This part carries the drive that pushes a needle through blood-tube caps with 120 N, and holds the tube down as the needle leaves. From the lead screw's axis (x right, y rear), the needle is at (-62, 1), where a cap guide's 7.9 mm boss enters from below, with M3 screws at x -39 and -23, and a wash collar stands on top, with M3 screws at (-48, -6) and (-48, 8); a 56 mm stepper with 38.1 mm pilot and 5.1 mm holes for M4 screws on a 47.14 mm square hangs below at (0, 80) and must shift 0.5 mm to tension its belt, among four M4 posts on 74 x 58 mm. The screw runs in a 5 x 16 x 5 mm bearing, a 6 mm upright stands on top at y 28 on 3 mm dowels at x -28.5 and -14.5 and M3 screws at x -21.5 and 15.5, and 400 are made yearly.

Bearing, dowels and needle hole must lie true to each other, so the plate is milled from 6061-T6. It is 6 mm thick: 5 mm for the bearing and 1 mm for the shoulder under it.

The plan follows its neighbours. An 88 x 74 mm field at the rear takes motor and posts, a 51 mm neck carries the upright, and a nose reaches left over the caps. There an 8 mm hole centres the cap guide and lets the needle through.

The needle's hole lies 50 mm in front of the front posts. With 120 N there, the neck sees 120 x 42 / 306 = 16 MPa in bending and some 11 MPa in twist, as the needle also lies to one side. There the plate gives by about 0.3 mm, which is harmless.

The bearing seat is 15.99 mm for a light press fit, with a chamfer to start it. The motor's opening is 39.1 mm, 1 mm over its pilot, so the motor can shift by 0.5 mm either way. Screws for upright and collar come from below, with their heads sunk 2 mm.

The part in CadQuery (millimetres):

```python
"""Piercer base. Its nose lies over the caps. With the cap guide, it holds the tube down while the needle leaves it.
The origin is the whole machine's: here the lead screw's axis stands at x 402, y -26, and the plate's underside lies at z 210."""

import cadquery as cq

CLEARANCE = {2: 2.4, 2.9: 3.4, 3: 3.4, 4: 4.5, 5: 5.5, 6: 6.6}  # hole for each screw size
LEAD_IN = 0.5  # chamfer at the mouth of a seat
DOWEL_TIGHT = 2.99

NEMA23_PITCH = 47.14
NEMA23_PILOT = 38.1
LANE_Y = -25
DECK_Z = 170
SAMPLING_X = 340
SPINDLE_X = 402
SPINDLE_Y = -26
PIERCER_PILLAR = 40
PIERCER_T = 6
PIERCER_CENTRES = 80
NOSE_X = SAMPLING_X - 10
NOSE_Y = (-38, -13)
PIERCER_Z = DECK_Z + PIERCER_PILLAR
UPRIGHT_X, UPRIGHT_Y, UPRIGHT_Z = (370, 421), -1, PIERCER_Z + PIERCER_T
BEARING, BEARING_SEAT, BEARING_SHOULDER = (5, 16, 5), 15.99, 13  # 625: bore, outside, width
BELT_TAKE_UP = 0.5  # the motor is shifted by up to this on its screws, to tension the belt
PIERCER_MOTOR = (SPINDLE_X, SPINDLE_Y + PIERCER_CENTRES)
PIERCER_POST_PITCH = (74, 58)
PIERCER_SCREWS = [(PIERCER_MOTOR[0] + i * PIERCER_POST_PITCH[0] / 2, PIERCER_MOTOR[1] + j * PIERCER_POST_PITCH[1] / 2)
                  for i in (-1, 1) for j in (-1, 1)]
PIERCER_MOTOR_SCREWS = [(PIERCER_MOTOR[0] + i * NEMA23_PITCH / 2, PIERCER_MOTOR[1] + j * NEMA23_PITCH / 2)
                        for i in (-1, 1) for j in (-1, 1)]
UPRIGHT_SCREWS = [(x, UPRIGHT_Y + PIERCER_T / 2) for x in (380.5, 417.5)]
UPRIGHT_DOWELS = [(x, UPRIGHT_Y + PIERCER_T / 2) for x in (373.5, 387.5)]  # pressed into this plate, to bring both of the screw's bearings into line
COLLAR_SCREWS = [(SAMPLING_X + 14, LANE_Y + y) for y in (-7, 7)]
NOSE_HOLE = 8
CAP_GUIDE_SCREWS = [(SAMPLING_X + 23, LANE_Y), (SAMPLING_X + 39, LANE_Y)]

x0, x1, y0, y1 = SPINDLE_X - 44, SPINDLE_X + 44, 17, 91
underside = cq.Workplane("XY", origin=(0, 0, PIERCER_Z))
top = cq.Workplane("XY", origin=(0, 0, UPRIGHT_Z))

# the corners beside the upright have the larger radius
upright_corners = cq.selectors.BoxSelector(
    (UPRIGHT_X[0] - 1, NOSE_Y[1] - 1, PIERCER_Z - 1), (UPRIGHT_X[1] + 1, y0 + 1, UPRIGHT_Z + 1)
)
upright_edges = cq.selectors.ParallelDirSelector(cq.Vector(0, 0, 1))

base = (
    underside
    .polyline([
        (NOSE_X, NOSE_Y[0]), (UPRIGHT_X[1], NOSE_Y[0]), (UPRIGHT_X[1], y0), (x1, y0), (x1, y1),
        (x0, y1), (x0, y0), (UPRIGHT_X[0], y0), (UPRIGHT_X[0], NOSE_Y[1]), (NOSE_X, NOSE_Y[1]),
    ])
    .close()
    .extrude(PIERCER_T)
    .edges(upright_edges - upright_corners).fillet(4)
    .edges("|Z").edges(upright_corners).fillet(6)
)

# motor pilot, nose hole and bearing seat
base = (
    base.copyWorkplane(top)
    .pushPoints([PIERCER_MOTOR]).hole(NEMA23_PILOT + 2 * BELT_TAKE_UP)
    .pushPoints([(SAMPLING_X, LANE_Y)]).hole(NOSE_HOLE)
    .pushPoints([(SPINDLE_X, SPINDLE_Y)]).cboreHole(BEARING_SHOULDER, BEARING_SEAT, BEARING[2])
    .faces(">Z")
    .edges(cq.selectors.NearestToPointSelector((SPINDLE_X, SPINDLE_Y, UPRIGHT_Z)))
    .chamfer(LEAD_IN)
)

# screws and dowels
base = (
    base.copyWorkplane(top)
    .pushPoints(PIERCER_MOTOR_SCREWS).hole(4)
    .pushPoints(CAP_GUIDE_SCREWS).hole(3)
    .pushPoints(PIERCER_SCREWS).hole(CLEARANCE[4])
    .pushPoints(UPRIGHT_SCREWS + COLLAR_SCREWS).hole(CLEARANCE[3])
    .pushPoints(UPRIGHT_DOWELS).hole(DOWEL_TIGHT)
)

# screw heads sunk into the underside
heads = (
    cq.Workplane("XY", origin=(0, 0, PIERCER_Z))
    .pushPoints(UPRIGHT_SCREWS + COLLAR_SCREWS)
    .circle(6 / 2)
    .extrude(2)
)

result = base.cut(heads)
```
